A gear lever moves a sliding rail, and this part carries the movement to a turning collar. The rail is ground to 18 mm and lies 98 mm from the collar's axis, parallel to it. The collar is 110 mm across, with a groove 10.4 mm wide and 90 mm in diameter at its bottom; it spins at up to 1,900 rpm or so in oil mist and moves 15 mm either way from neutral. The driver's hand brings up to 500 N along the rail. Each gearbox has two such places, so 400 parts are needed a year, and the part must go onto a collar that is already on its shaft.

A flat piece can do all of this, so I cut it by laser from 10 mm S355. That thickness leaves 0.4 mm of play in the groove. Rolled plate can come more than half a millimetre thicker and then wouldn't go in, so both faces are ground, to 10 mm at most; a slightly thinner plate only adds play.

The mouth is 91 mm wide, half a millimetre clear of the groove's bottom on each side, and the prongs reach 9.5 mm deep into the groove. They end 6 mm past the collar's axis and run straight there, so the fork slips on from the side and still pushes on both halves of the collar.

The load bends the plate on its way to the rail. At the edge of the rail's hole the plate is 34 mm wide, and 500 N × 89 mm gives about 80 MPa. From there it widens to the 120 mm across the prongs.

Besides the thickness, only the rail's hole needs accuracy. It is reamed to 17.96 mm, so the fork is pressed on and needs no screw that could work loose in the oil.

CAD program (FreeCAD, mm):

```python
"""Shift fork."""

import math
import FreeCAD as App
import Part
from FreeCAD import Vector

PRESS = 0.04
GROOVE_D = 90
RAIL_D = 18
FORK_REACH = 98
THICKNESS = 10


def outline(*corners):
    """A face with lines through corners (x, y, r): r rounds the corner."""
    spots = [Vector(x, y, 0) for x, y, r in corners]
    arcs = []
    for k, here in enumerate(spots):
        r = corners[k][2]
        u = (spots[k - 1] - here).normalize()
        v = (spots[(k + 1) % len(spots)] - here).normalize()
        half = u.getAngle(v) / 2
        a = here + u * (r / math.tan(half))
        b = here + v * (r / math.tan(half))
        middle = here + (u + v).normalize() * (r / math.sin(half) - r)
        arcs.append((a, middle, b))
    edges = []
    for k, (a, middle, b) in enumerate(arcs):
        edges.append(Part.Arc(a, middle, b).toShape())
        edges.append(Part.LineSegment(b, arcs[(k + 1) % len(arcs)][0]).toShape())
    return Part.Face(Part.Wire(edges))


def groove(r):
    """The outline of the collar's groove, open towards -x."""
    a, b, c, d = Vector(-30, -r, 0), Vector(0, -r, 0), Vector(0, r, 0), Vector(-30, r, 0)
    return Part.Face(Part.Wire([
        Part.LineSegment(a, b).toShape(),
        Part.Arc(b, Vector(r, 0, 0), c).toShape(),
        Part.LineSegment(c, d).toShape(),
        Part.LineSegment(d, a).toShape(),
    ]))


def make_shift_fork():  # about the collar's axis, its rail on +x
    up = Vector(0, 0, THICKNESS)
    fork = outline(
        (-6, -60, 4),
        (44, -60, 20),
        (FORK_REACH - 24, -17, 20),
        (FORK_REACH + 17, -17, 16),
        (FORK_REACH + 17, 17, 16),
        (FORK_REACH - 24, 17, 20),
        (44, 60, 20),
        (-6, 60, 4),
    ).extrude(up)
    fork = fork.cut(groove((GROOVE_D + 1) / 2).extrude(up))
    return fork.cut(Part.makeCylinder((RAIL_D - PRESS) / 2, THICKNESS, Vector(FORK_REACH, 0, 0)))


result = make_shift_fork()
Part.show(result)
```
